A hand-tilted chuck head for a laser marker swings between two uprights. This part carries the uprights and fixes them to the marking table. Heights count from the table, lengths from the pivot line, which is 57 mm up.

- Uprights: 13 mm thick, centres 83 mm apart, reaching from 45 in front of the pivot to 62 behind. Their soles are 6.5 mm up.
- Each sole has M6 threads 19.5 in front and 36.5 behind, and a hole for a sliding 4 mm dowel 8.5 behind.
- Table: M6 threads on a 50 mm grid. The underside must lie flat.
- A 2.5 mm hex key must pass upward at two places: seen from the front, 8 mm right of the middle and 8.75 behind the pivot, and 8 mm left and 26.25 behind.
- Over the uprights' length, the head sweeps down to 11 mm above the table. Further back it comes down to 1 mm, and further forward to 2 mm.
- Load: 40 N m about the pivot, through one upright.
- Width up to 185 mm. Dusty room. 600 a year.

The part is a flat plate with accurate places for two uprights, so it is milled from 8 mm 6061-T6 plate in two set-ups.

Two grooves, 13.1 mm wide and 1.5 deep, seat the uprights and leave the required 6.5 mm beneath them. A dowel pressed into a 3.98 mm hole in each groove fixes the uprights lengthwise, which lines up their pivot bores. The foot screws are countersunk from below so that the plate lies flat. Over their 56 mm pitch, 40 N m is about 0.7 kN a screw.

The table slots are 14 × 6.6 mm, centred 144 apart across and 50 along. They accept screws up to 151 apart, so the grid's 150 fits. The plate is 164 wide, which leaves 3 mm beyond each slot. Two 8 mm holes pass the hex key. The top face stays 3 mm below the swinging head.

CAD program (CadQuery, mm):

```python
"""Base."""

import cadquery as cq

EDGE = 0.5  # chamfer of outside edges and of the slots' mouths
CLEARANCE = {3: 3.4, 6: 6.6}  # ISO 273 holes
BASE_W = 164
BASE_T = 8
BASE_REAR = 62  # behind the pivot; the front edge lies one drum radius before it
GROOVE_DEPTH = 1.5  # the uprights stand in grooves
GROOVE_PLAY = 0.1
SLOT_W = 6.6  # for M6 table screws
SLOT_L = 14
SLOT_SPAN = 144
SLOT_PITCH = 50
FOOT_SCREW_PITCH = 56
COUNTERSINK_D = 13.8  # ISO 10642 M6, 0.2 under the face
DOWEL_D = 4  # lines up the two pivot bores
DOWEL_FIT = 0.02  # reamed so much under where a pin is pressed in, and over where it slides
KEY_HOLE_D = 8  # for the hex key, up to the two clamp screws of a shaft coupling in the head
DRUM_R = 45  # the head's round body, about the pivot
UPRIGHT_T = 13
UPRIGHT_GAP = 70
NUT_THREAD_END = -4.5  # the coupling starts so far behind the pivot; here minus is behind
COUPLING_L = 26
COUPLING_HUB_L = 8.5
COUPLING_SCREW_AT = 8
BASE_L = DRUM_R + BASE_REAR
BASE_MIDDLE = BASE_REAR - BASE_L / 2
UPRIGHT_X = (UPRIGHT_GAP + UPRIGHT_T) / 2
KEY_HOLES = [(COUPLING_SCREW_AT, COUPLING_HUB_L / 2 - NUT_THREAD_END), (-COUPLING_SCREW_AT, COUPLING_L - COUPLING_HUB_L / 2 - NUT_THREAD_END)]

top = cq.Workplane("XY", origin=(0, BASE_MIDDLE, BASE_T))
underside = cq.Workplane(cq.Plane((0, BASE_MIDDLE, 0), (1, 0, 0), (0, 0, -1)))
pivot_top = cq.Workplane("XY", origin=(0, 0, BASE_T))
uprights = [(-UPRIGHT_X, 0), (UPRIGHT_X, 0)]

# plate
base = (
    cq.Workplane("XY", origin=(0, BASE_MIDDLE, 0))
    .box(BASE_W, BASE_L, BASE_T, centered=(True, True, False))
    .faces("|Z")
    .edges()
    .chamfer(EDGE)
)

# table screw slots
base = (
    base.copyWorkplane(top)
    .rarray(SLOT_SPAN, SLOT_PITCH, 2, 2)
    .slot2D(SLOT_L, SLOT_W)
    .cutThruAll()
)
base = base.faces(">Z").edges("not (<X or >X or <Y or >Y)").chamfer(EDGE)

# grooves and dowel holes
base = (
    base.copyWorkplane(top)
    .pushPoints(uprights)
    .rect(UPRIGHT_T + GROOVE_PLAY, BASE_L)
    .cutBlind(-GROOVE_DEPTH)
)
base = base.copyWorkplane(top).pushPoints(uprights).hole(DOWEL_D - DOWEL_FIT)

# foot screws, countersunk from below
base = (
    base.copyWorkplane(underside)
    .rarray(2 * UPRIGHT_X, FOOT_SCREW_PITCH, 2, 2)
    .cskHole(CLEARANCE[6], COUNTERSINK_D, 90)
)

# key holes
base = base.copyWorkplane(pivot_top).pushPoints(KEY_HOLES).hole(KEY_HOLE_D)

result = base
```
